All the air of a robot vacuum cleaner, about 1.8 l/s, rises through this filter on its way to the fan. Millimetres from the body axis, y forward.

- Dust bin's inner wall at the filter: corners (58.3, 19.3), (-33.3, 19.3), (-33.3, -9.8), (-58.3, -30.8), (-58.3, -68.3), (58.3, -68.3). Corner radii in that order: 8.3, 4.3, 6.7, 5.3, 8.3, 8.3.
- Air tube to the fan, passing through the filter: 41.1 outside diameter at (-2, -37).
- A stiff ABS frame with open windows lies on top and is joined to it. Its edges stay about 0.4 clear of wall and tube. Round the tube it has a closed rim, 2.8 wide.
- A foam gasket is glued along the frame's outer edge. The closed lid squeezes it, which shuts off the gap at the wall from above and holds the frame down.
- Below are posts and the flat top of the fan housing.
- Dust must not slip past the edges. The owner lifts frame and filter out together to clean them.
- 200,000 a year.

Leaks at the edge matter most here, because the frame doesn't touch the walls. The cloth therefore seals first, with the gasket and the frame's inner rim to back it. It is cut about 0.2 mm larger than the bin all round, and its hole is 40.8 mm for a tube of 41.1 mm. Both edges turn slightly and rub on the plastic. This overlap is less than the frame's play of 0.4 mm, so a frame pushed aside can open a slit of up to about 0.2 mm on one side. At the wall the squeezed gasket then stops the air, and at the tube the frame's rim clamps the cloth on the flat top of the fan housing.

A filter fabric 0.5 mm thick is limp enough for that. The air pushes it up against the frame's bars, so it needs no stiffness of its own, and it is welded to the frame so that both lift out as one.

One stroke of a steel-rule die cuts outline and hole together, which keeps the two edges true to each other. The part over the fan housing passes little air, but it keeps the sheet in one piece round the tube.

CAD program (build123d, mm):

```python
"""Filter cloth."""

import math
from build123d import *

DRAFT = 1.0
WELL_X, WELL_FRONT, WELL_REAR = 60, 21, -70
WELL_STEP_X, WELL_STEP_Y = -35, (-9, -30)
WELL_CORNERS = [(WELL_X, WELL_FRONT, 10), (WELL_STEP_X, WELL_FRONT, 6), (WELL_STEP_X, WELL_STEP_Y[0], 5),
                (-WELL_X, WELL_STEP_Y[1], 7), (-WELL_X, WELL_REAR, 10), (WELL_X, WELL_REAR, 10)]
BIN_WALL = 1.6
FAN_AT = (-2, -37)
INTAKE_D = 38
INTAKE_T = 1.5
CLOTH_T = 0.5
CLOTH_OVER = 0.1
CUT = Mode.SUBTRACT


def drafted(outline, start, end, draft=DRAFT, mode=Mode.ADD):
    """Extrudes an outline from one height to another; it narrows toward the end by the draft."""
    solids, neutral = [], Plane((0, 0, start), z_dir=(0, 0, end - start))
    for face in outline.faces():
        solid = Solid.extrude(face.moved(Location((0, 0, start))), (0, 0, end - start))
        walls = [wall for wall in solid.faces() if abs(wall.normal_at().Z) < 0.5]
        solids.append(solid.draft(walls, neutral, draft) if draft else solid)
    return add(solids, mode=mode)


def grown(corners, by):
    """The (x, y, radius) corners of a counter-clockwise polygon, grown or shrunk evenly."""
    points, moved = [Vector(c[:2]) for c in corners], []
    for k, point in enumerate(points):
        before, after = (point - points[k - 1]).normalized(), (points[(k + 1) % len(points)] - point).normalized()
        point += (before + after).cross(Vector(0, 0, 1)) * (by / (1 + before.dot(after)))
        moved.append((point.X, point.Y, corners[k][2] + math.copysign(1, before.cross(after).Z) * by))
    return moved


def rounded_polygon(corners):
    """A polygon of (x, y) or (x, y, radius) corners."""
    with BuildSketch(mode=Mode.PRIVATE) as outline:
        Polygon(*[c[:2] for c in corners], align=None)
        for x, y, *radius in corners:
            if radius and radius[0] > 0:
                fillet(outline.vertices().sort_by_distance((x, y, 0))[0], radius[0])
    return outline.sketch


def well_outline(grow=0.0):
    return rounded_polygon(grown(WELL_CORNERS, grow))


def filter_outline(grow):
    with BuildSketch(mode=Mode.PRIVATE) as outline:
        add(well_outline(-BIN_WALL + grow))
        with Locations(FAN_AT):
            Circle(INTAKE_D / 2 + INTAKE_T - grow, mode=CUT)
    return outline.sketch


with BuildPart() as cloth:
    drafted(filter_outline(CLOTH_OVER), 0, CLOTH_T, 0)

result = cloth.part
```
